A drone's flight controller sits in the middle of the hull, above the power board.

- Four posts with M3 threads rise from the board at x ±36, y ±24 mm, measured from the hull's centre. This part rests on them.
- The controller weighs 75 g and measures 62 × 42 mm. It stands on four soft pads of 14 mm diameter at x ±21, y ±13.
- Power plugs and leads rise all round; stay within 58 mm of the centre and within y ±44 mm.
- Landings reach 3 g. The rotors shake the hull constantly.
- Enclosed, but sometimes damp.
- 800 a year.

At 3 g the controller presses with only 2.2 N, so this is a matter of fitting the posts and pads rather than of strength. A flat plate does it, laser cut from 2 mm 6061-T6 and anodised.

It measures 84 × 60 mm. That puts 6 mm between each post's centre and the edges, and the 6 mm corner radii are struck from the same centres. The corners end 49 mm from the middle, which leaves 9 mm to the limit set by the plugs and leads. The pads lie wholly on the plate, 10 mm or more inside its edges.

Four 3.4 mm holes take the M3 screws. There is also a 24 mm hole in the middle, which stays clear of the pads by more than 5 mm. Tumbling takes the burrs off before anodising.

CAD program (CadQuery, mm):

```python
"""Controller deck."""

import cadquery as cq

CLEAR = {3: 3.4, 4: 4.5, 5: 5.5}  # clearance holes, ISO 273
PLATE_T = 2
POST_SPOT = (36, 24)
FC_DECK_L = 84
FC_DECK_W = 60


def corners(x, y):
    return [(x, y), (-x, y), (-x, -y), (x, -y)]


BOARD_POSTS = corners(*POST_SPOT)

deck = (
    cq.Workplane("XY")
    .rect(FC_DECK_L, FC_DECK_W)
    .extrude(PLATE_T)
    .edges("|Z")
    .fillet(6)
)
deck = deck.cut(
    cq.Workplane("XY").pushPoints(BOARD_POSTS).circle(CLEAR[3] / 2).extrude(PLATE_T)
)
deck = deck.cut(cq.Workplane("XY").circle(24 / 2).extrude(PLATE_T))

result = deck
```
